- Makes a screw cap tight on a specimen tube at 95 kPa and covers the cap's underside within the rim. Datum: the tube's rim with the cap shut, up positive.
- Tube: rim 9.2 to 10.2 mm in diameter; the bore narrows to 9.0 mm at −0.5 mm, then by 0.5° a side. Over-tightening raises the rim another 0.1 mm into the cap.
- Cap, polypropylene: pocket 10.3 mm wide with its ceiling at +0.8 mm. A 7.3 mm boss hangs down to −1.4 mm, with a 1.6 mm hole through its 1.0 mm floor and an open well above. The cap's thread, 10.5 mm inside, begins at −0.8 mm.
- The cap turns as it closes and presses the rim with about 13 N.
- Touches the specimen, DMSO and ethanol; −196 to 121 °C.
- Quantity: 5 million a year, with no loose piece to fit.

With no loose piece allowed, the seal is injected straight onto the cap as a second shot, in a TPE that bonds to polypropylene. Material enters through the boss's hole and leaves a stem there, so no gate mark touches the specimen or a sealing face.

It seals twice. A pad 1.0 mm thick reaches 0.2 mm below the rim's shut position, so it is squeezed 20%, or 30% when over-tightened. A bevel 0.25 mm wide lets the squeeze fade before the pad's bonded edge. Below it, a 9.3 mm bead presses on the bore with 0.15 mm a side at −1.2 mm. The plug's 8.5 mm tip enters the 9.2 mm mouth freely and centres the cap. The 8.7 mm waist between bead and pad gives displaced material somewhere to go.

A 0.8 mm skin covers the boss's end. Ordinary TPE softens near 121 °C and all grades harden in deep cold, so the chosen grade needs testing at both ends.

The model, in build123d:

```python
"""Seal, at its free size. Z = 0 is the cap's lower edge and up is positive; the shut tube's rim, the brief's datum, is at Z = 7.0.

HEIGHT, RIM_Z and CAP_Z are measured from the tube's foot.
"""

from build123d import *

HEIGHT = 41.5
EDGE_R, CORNER_R = 0.15, 0.3
BORE_D = 9.0
RIM_Z = 34.9
CAP_H = 13.6
SOCKET_DEPTH = 4.8
WELL_DEPTH = 2.2
STEM_D = 1.6
CAP_Z = HEIGHT - CAP_H
FLOOR_Z = CAP_H - SOCKET_DEPTH
WELL_Z = FLOOR_Z - WELL_DEPTH
PAD_D = 10.3
PAD_T = 1.0
SQUEEZE = 0.2
PAD_BEVEL = 0.25  # lets the squeeze run out before the pad's fused edge
PLUG_H, BEAD_DOWN, PLUG_PRESS = 2.0, 1.0, 0.15
WAIST_D, PLUG_TIP_D = 8.7, 8.5  # the waist leaves room for what the rim displaces
BOSS_D, SKIN_T = 7.3, 0.8
PLUG_D = BORE_D + 2 * PLUG_PRESS
PAD_Z = RIM_Z - CAP_Z - SQUEEZE
CEILING_Z = PAD_Z + PAD_T
PLUG_Z = PAD_Z - PLUG_H
BOSS_Z, PAD_EDGE_Z = PLUG_Z + SKIN_T, PAD_Z + SQUEEZE


def corners(sketch, *points):
    """The sketch's vertices that lie nearest to the points."""
    return [sketch.vertices().sort_by_distance(p)[0] for p in points]


def seal_seat():
    """The line along which cap and seal are fused, from the back of the pad over the boss and up the stem."""
    return [(PAD_D / 2, CEILING_Z), (BOSS_D / 2 + EDGE_R, CEILING_Z), (BOSS_D / 2, BOSS_Z),
            (STEM_D / 2 + EDGE_R, BOSS_Z), (STEM_D / 2, WELL_Z)]


with BuildPart() as seal:
    with BuildSketch(Plane.XZ) as section:
        bead, waist = PAD_Z - BEAD_DOWN, PAD_Z - BEAD_DOWN / 3
        plug = [(PLUG_TIP_D / 2, PLUG_Z), (PLUG_D / 2, bead - EDGE_R), (PLUG_D / 2, bead + EDGE_R), (WAIST_D / 2, waist)]
        pad = [(WAIST_D / 2, PAD_Z), (PAD_D / 2 - PAD_BEVEL, PAD_Z), (PAD_D / 2, PAD_EDGE_Z)]
        Polygon((0, PLUG_Z), *plug, *pad, *seal_seat(), (STEM_D / 2 - EDGE_R, CEILING_Z), (0, CEILING_Z), align=None)
        fillet(corners(section, *plug, *seal_seat()[:-1]), CORNER_R)
    revolve(axis=Axis.Z)

result = seal.part
```
